- Fixed shaft inside the idler roller of a small belt conveyor. The roller turns on it; the shaft does not.
- Datum: middle of the shaft, distances along its axis.
- Bearings: two 6001, 12 bore and 8 wide, from 192 to 200 on each side. Inner rings are 17.1 outside.
- End caps round the shaft have a 24 bore.
- Spacers: loose on the shaft between bearing and side plate, 16 outside, from 200 to 202.7 on each side.
- Side plates: 4 thick, inner faces at ±203, with slots 12.2 wide in which the shaft shifts to tension the belt.
- Tension screws: M6, one at each end at ±217, pushing square to the axis.
- Load: the belt pulls 640 N at each bearing.
- The bearings should tilt by less than 8 minutes of arc.
- 400 a year.

Each screw pushes 21 mm outside its bearing, so the whole middle of the shaft bends with 640 × 21 = 13,400 N mm. Tilt at the bearings decides the diameter. At 22 mm the slope is 13,400 × 196/(210,000 × 11,500) = 0.0011, or 3.7 minutes. The thinner ends bring it to about 5, by estimate. That size also stays under the caps' 24 bore.

The shaft is turned from C45, 442 long. At the bearings it steps to 11.99, an easy slide fit, since the inner rings stand still. Stress there is 13,400/170 = 79 MPa.

A 15 mm collar behind each seat can touch only the inner ring. It stops 0.3 short, so the shaft never forces the two bearings apart. The plates never squeeze them either, since each spacer ends 0.3 short of its plate.

The tips are 11.9 for the slots. A flat 13 long is milled on each, 5 from the axis, so the screw bears on a face and keeps the shaft from turning.

CAD program (CadQuery, mm):

```python
"""Idler shaft. The belt's 640 N at each end tilts it 5 minutes of arc at the bearings; its collars touch the inner rings only."""

import cadquery as cq

roller_l = 404
span = 406
side_t = 4
shaft_out = 14
idler_collar = (15, 2)
bearing = (12, 28, 8)
bearing_sink = 2
idler_shaft_d = 22
idler_tip_d = 11.9
idler_pad = 5
end_play = 0.3  # at each shoulder between the side plates
idler_shoulder = roller_l / 2 - bearing_sink - bearing[2]
shaft_end = span / 2 + side_t + shaft_out


def turned(points):
    """A round piece, its half section through (diameter, z)."""
    return cq.Workplane("XZ").polyline([(d / 2, z) for d, z in points]).close().revolve(360, (0, 0, 0), (0, 1, 0))


def idler_shaft_end():
    """Diameter and z, from the tip to the shoulder behind the bearing."""
    seat, slip, shoulder = idler_shoulder + bearing[2], bearing[0] - 0.01, idler_shoulder - end_play  # the standing inner ring slides on, g6
    return [(idler_tip_d - 1, shaft_end), (idler_tip_d, shaft_end - 0.5), (idler_tip_d, seat + 0.5), (slip, seat), (slip, shoulder),
            (idler_collar[0], shoulder), (idler_collar[0], shoulder - idler_collar[1]), (idler_shaft_d, shoulder - idler_collar[1] - 2)]


half = [(0, shaft_end), *idler_shaft_end()]
flats = (
    cq.Workplane("XY")
    .pushPoints([(0, idler_pad, shaft_end), (0, idler_pad, -shaft_end)])
    .box(20, 5, 2 * shaft_out - 2, centered=(True, False, True))
)
shaft = turned(half + [(d, -z) for d, z in reversed(half)]).cut(flats)

result = shaft
```
